- Covers a robot's electronics and carries camera head, side display, two antennas and 0.3 kg of sensors on top.
- Datum: centre of the chassis, on its top plate; x to the rear, y to the right, z up.
- Front support: a flange at z = 39, M3 threads at (-81.5, ±41).
- Rear support: an upright lug facing rearward at x = 105.5, M3 threads at y = ±7.5, z = 9.5.
- Computer: x -20 to 80, y -52 to 28, top at z = 34.7. Its sockets open to the left. Heat sink: x -5.5 to 53.5, y -16.5 to 22.5, up to z = 59.8; about 10 W.
- Pan servo: axis at (-69, 0), case 23 x 12 running to the right with its middle 5.5 from the axis, lug holes 28 apart, body hanging down. The camera's lead drops behind it.
- Display bracket: M3 screws at (38, 46) and (67, 46).
- Antenna jacks: 6.35 mm thread.
- 500 yearly, white.

The camera wants a low deck in front, and the heat sink needs height behind it. One 1.5 mm sheet of aluminium 5052-H32 gives both, with five bends and no joints, and is powder coated white.

- The deck rests on the front flange at z = 39. A 58° screen rises from it, passes the heat sink's front edge with 3 to 4 mm to spare, and meets a roof whose underside is at z = 71, 11 mm over the fins.
- Heat leaves through seven roof slots and a 42 x 11 window. The sides stay open, which also frees the computer's sockets.
- The pan servo drops into a 23.6 x 12.6 seat. A 16 x 54 window behind it, notched forward, passes the camera's lead.
- The rear panel is 40 wide and goes down to the lug. Its 3.6 mm holes take up the scatter of the bends.
- Two wings, turned 24° forward, hold the antennas in 6.7 mm holes and splay them apart. A powder coat of 0.06 to 0.08 mm narrows these holes to between 6.54 and 6.58 mm, which leaves the 6.35 mm thread about 0.2 mm of play. Holes of 6.5 mm would end at 6.34 to 6.38 mm, with next to none, unless they were plugged while the sheet is coated.

The model, in CadQuery:

```python
"""Canopy. Deck, screen, roof, and the rear panel with its two antenna wings. Here z counts from 21.5 mm below the brief's datum."""

from math import atan2, cos, degrees, dist, radians, sin, tan
import cadquery as cq

T = BEND_R = 1.5  # every bend has an inside radius of one thickness
CORNER = T + BEND_R
M2_CLEAR = 2.2
M25_CLEAR = 2.7
M3_CLEAR = 3.2
SETTING_CLEAR = 3.6
THUMB_CLEAR = 4.5
LUG_SCREW_Y = 7.5
LUG_SCREW_Z = 31
DECK_Z = 60.5
NOSE_TOP_W = 45.5
THUMB_X = -81.5
THUMB_Y = 41
DECK_FRONT, CANOPY_W, SCREEN_X, SCREEN_ANGLE = -87.5, 51, -23, 58
DECK_WINDOW, DECK_WINDOW_X, DECK_NOTCH = (16, 54), -36, (9, 34)
PAN_LEAD_WINDOW, PAN_LEAD_WINDOW_AT = (8, 5), (-67, -17)
DECK_HOLES = [(-68, 26.5), (-68, 31.5), (-60, 26.5), (-60, 31.5), (-50, 31.5), (-29, 31.5)]  # on each side
SCREEN_SLOT, SCREEN_SLOT_AT = (73, 12.5), 15
ROOF_Z, ROOF_CORNER_X, REAR_X, REAR_W, REAR_FOOT = 92.5, 93, 105.5, 20, 23
ROOF_WINDOW, ROOF_WINDOW_AT, ROOF_VENT, ROOF_VENT_Y, ROOF_VENT_PITCH, ROOF_VENTS = (42, 11), (42, -16.5), (41, 1.5), 9.5, 4.3, 7
ROOF_HOLES = [(11, 37), (11, 25), (11, -6), (11, -37), (12, -46), (77, -46), (27, -46), (60, -35), (59, 30), (24, 37), (68, -33), (71, 22), (94, -25), (86, 10), (86, -10), (98, 10), (98, -10)]
REAR_SLOT_W, REAR_SLOT_LOW, REAR_SLOTS = 3, 57, ((-12.5, 17), (0, 27), (12.5, 17))
WING_TOP, WING_LOW, WING_W, WING_CUT, WING_ANGLE = 85, 45, 29, 10, 24
ANTENNA_OUT = 9
ANTENNA_Z = 74.5
ANTENNA_HOLE = 6.7  # the powder coat takes up to 0.16 of it
DISPLAY_SCREWS, DISPLAY_SCREW_Y = (38, 67), 46
PAN_X = -69
MICRO_L = 23
MICRO_W = 12
MICRO_OFFSET = 5.5
MICRO_HOLES = 28
MICRO_PLAY = 0.6


def setback(angle, radius=CORNER):
    """From the sharp corner of a fold to where its radius begins."""
    return radius * tan(radians(angle / 2))


def bend_frame(face, a, b, angle):
    """The place of the edge a-b, and the height of the bend's axis over it."""
    middle = ((a[0] + b[0]) / 2, (a[1] + b[1]) / 2, 0)
    edge = face * cq.Location(middle, (0, 0, 1), degrees(atan2(b[1] - a[1], b[0] - a[0])))
    return edge, 2 * T if angle > 0 else -T


def beyond_bend(face, a, b, angle):
    """The place of the flat that follows a bend: x runs from a to b about their middle, y away from the bend."""
    edge, height = bend_frame(face, a, b, angle)
    return edge * cq.Location((0, 0, height), (1, 0, 0), angle) * cq.Location((0, 0, -height))


def bend(face, a, b, angle):
    """Edge flange: bends the sheet that lies on face, beyond its edge a-b, toward +z by angle."""
    edge, height = bend_frame(face, a, b, angle)
    flange = (
        cq.Workplane("XZ")
        .rect(dist(a, b), T, centered=(True, False))
        .revolve(abs(angle), (0, height, 0), (1 if angle > 0 else -1, height, 0))
    )
    return flange.val().moved(edge)


def window(at, size, radius=1):
    """The cutter of a window with rounded corners."""
    return cq.Workplane("XY", origin=(at[0], at[1], 0)).rect(*size).extrude(T).edges("|Z").fillet(radius)


DECK = cq.Location((0, 0, DECK_Z))
ROOF = cq.Location((0, 0, ROOF_Z))
REAR_BEND = ((REAR_X - BEND_R, REAR_W), (REAR_X - BEND_R, -REAR_W), -90)
REAR = beyond_bend(ROOF, *REAR_BEND)
REAR_TOP = ROOF_Z - BEND_R


def wing_bend(side):
    ends = [(side * REAR_W, REAR_TOP - z) for z in (WING_LOW, WING_TOP)]
    return REAR, *ends[::side], -WING_ANGLE


def antenna_spot(side):
    return side * (ANTENNA_Z - (WING_TOP + WING_LOW) / 2), ANTENNA_OUT


foot = SCREEN_X - setback(SCREEN_ANGLE, BEND_R)
rise = (CORNER + BEND_R) * cos(radians(SCREEN_ANGLE))
run = (CORNER + BEND_R) * sin(radians(SCREEN_ANGLE))
screen_length = (ROOF_Z - DECK_Z - CORNER - BEND_R + rise) / sin(radians(SCREEN_ANGLE))
brow, half = foot + run + screen_length * cos(radians(SCREEN_ANGLE)), (WING_TOP - WING_LOW) / 2

# Each flat is drawn on XY, then moved to its place
deck = (
    cq.Workplane("XY")
    .polyline([(DECK_FRONT, NOSE_TOP_W), (DECK_FRONT, -NOSE_TOP_W), (foot, -CANOPY_W), (foot, CANOPY_W)])
    .close()
    .extrude(T)
    .edges("|Z and <X")
    .fillet(2)
    .pushPoints([(THUMB_X, side * THUMB_Y) for side in (-1, 1)])
    .circle(THUMB_CLEAR / 2)
    .cutBlind(T)
    .pushPoints([(x, side * y) for x, y in DECK_HOLES for side in (-1, 1)])
    .circle(M2_CLEAR / 2)
    .cutBlind(T)
    # the seat of the pan servo, whose case runs along y
    .pushPoints([(PAN_X, MICRO_OFFSET + side * MICRO_HOLES / 2) for side in (-1, 1)])
    .circle(M2_CLEAR / 2)
    .cutBlind(T)
    .cut(window((PAN_X, MICRO_OFFSET), (MICRO_W + MICRO_PLAY, MICRO_L + MICRO_PLAY), 0.8))
    .cut(window(PAN_LEAD_WINDOW_AT, PAN_LEAD_WINDOW))
    .cut(window((DECK_WINDOW_X, 0), DECK_WINDOW, 2))
    .cut(window((DECK_WINDOW_X - DECK_WINDOW[0] / 2, 0), (2 * DECK_NOTCH[0], DECK_NOTCH[1]), 2))
)

screen_bend = ((foot, CANOPY_W), (foot, -CANOPY_W), SCREEN_ANGLE)
SCREEN = beyond_bend(DECK, *screen_bend)
screen = (
    cq.Workplane("XY")
    .box(2 * CANOPY_W, screen_length, T, centered=(True, False, False))
    .pushPoints([(0, SCREEN_SLOT_AT)])
    .slot2D(*SCREEN_SLOT)
    .cutBlind(T)
)

roof = (
    cq.Workplane("XY")
    .polyline([(brow, CANOPY_W), (brow, -CANOPY_W), (ROOF_CORNER_X, -CANOPY_W), REAR_BEND[1], REAR_BEND[0], (ROOF_CORNER_X, CANOPY_W)])
    .close()
    .extrude(T)
    .edges("|Z")
    .filter(lambda e: abs(e.Center().x - ROOF_CORNER_X) < 0.1)
    .fillet(2)
    .cut(window(ROOF_WINDOW_AT, ROOF_WINDOW))
    .pushPoints([(ROOF_WINDOW_AT[0], ROOF_VENT_Y + (k - ROOF_VENTS // 2) * ROOF_VENT_PITCH) for k in range(ROOF_VENTS)])
    .slot2D(*ROOF_VENT)
    .cutBlind(T)
    .pushPoints(ROOF_HOLES)
    .circle(M25_CLEAR / 2)
    .cutBlind(T)
    .pushPoints([(x, DISPLAY_SCREW_Y) for x in DISPLAY_SCREWS])
    .circle(M3_CLEAR / 2)
    .cutBlind(T)
)

rear = (
    cq.Workplane("XY")
    .box(2 * REAR_W, REAR_TOP - REAR_FOOT, T, centered=(True, False, False))
    .edges("|Z and >Y")
    .fillet(1.5)
)
for y, length in REAR_SLOTS:
    rear = rear.pushPoints([(y, REAR_TOP - REAR_SLOT_LOW - length / 2)]).slot2D(length, REAR_SLOT_W, 90).cutBlind(T)
rear = (
    rear.pushPoints([(side * LUG_SCREW_Y, REAR_TOP - LUG_SCREW_Z) for side in (-1, 1)])
    .circle(SETTING_CLEAR / 2)
    .cutBlind(T)
)

canopy = (
    cq.Workplane(obj=deck.val().moved(DECK))
    .union(bend(DECK, *screen_bend))
    .union(screen.val().moved(SCREEN))
    .union(bend(SCREEN, (-CANOPY_W, screen_length), (CANOPY_W, screen_length), -SCREEN_ANGLE))
    .union(roof.val().moved(ROOF))
    .union(bend(ROOF, *REAR_BEND))
    .union(rear.val().moved(REAR))
)

for side in (1, -1):
    wing = (
        cq.Workplane("XY")
        .polyline([
            (half, 0), (half, WING_W - WING_CUT), (half - WING_CUT, WING_W),
            (WING_CUT - half, WING_W), (-half, WING_W - WING_CUT), (-half, 0),
        ])
        .close()
        .extrude(T)
        .edges("|Z")
        .filter(lambda e: e.Center().y > 1)
        .fillet(2)
        .pushPoints([antenna_spot(side)])
        .circle(ANTENNA_HOLE / 2)
        .cutBlind(T)
    )
    canopy = canopy.union(bend(*wing_bend(side))).union(wing.val().moved(beyond_bend(*wing_bend(side))))

result = canopy
```
